This die prints seven fields in a row on card lids, each 6 × 12 mm and 7.5 mm from the next. Its back is glued to a rubber cushion 54 mm wide and 16 mm deep. Before each print it is pressed onto an inked felt pad of 60 × 22 mm, into which the printing faces sink 0.5 mm; only these may take up ink. It then meets the lid with up to 295 N. Customers order their own marks, one die with each of 100 machines a year, so hardly two are alike.

When almost every die is different, a mould or an engraved master can't pay for itself. The die is printed in photopolymer resin, with its back on the printer's bed and the type facing away from it. A new mark is then only a new file, and the faces print free of supports.

The base is 54 × 16 × 3 mm, equal to the cushion, so the whole back is glued. Seven blank blocks, which take the customer's characters, stand 1.5 mm high. With 0.5 mm in the felt, 1 mm of air remains over the base, which stays free of ink. The row is 51 mm long and leaves 1.5 mm of base at each end.

The blocks' corners have a 2 mm radius. Together they cover 480 mm², so 295 N prints with 0.61 MPa, which the resin carries easily in compression.

The part in FreeCAD (millimetres):

```python
"""Die. A photopolymer die, its back on z = 0."""

import FreeCAD as App
import Part
from FreeCAD import Vector

CORNER_R = 1
DIE_W = 54
DIE_D = 16
DIE_T = 3
TYPE_COUNT, TYPE_PITCH, TYPE_W, TYPE_D, TYPE_H = 7, 7.5, 6, 12, 1.5  # blank type blocks


def rounded_block(w, d, h, r, x=0, z=0):
    """Block centred on (x, 0), standing on z, with its upright edges rounded."""
    box = Part.makeBox(w, d, h, Vector(x - w / 2, -d / 2, z))
    upright = [e for e in box.Edges if e.BoundBox.ZLength > h / 2]
    return box.makeFillet(r, upright)


die = rounded_block(DIE_W, DIE_D, DIE_T, CORNER_R)
types = [
    rounded_block(TYPE_W, TYPE_D, TYPE_H, 2, (i - (TYPE_COUNT - 1) / 2) * TYPE_PITCH, DIE_T)
    for i in range(TYPE_COUNT)
]

result = die.multiFuse(types).removeSplitter()
Part.show(result)
```
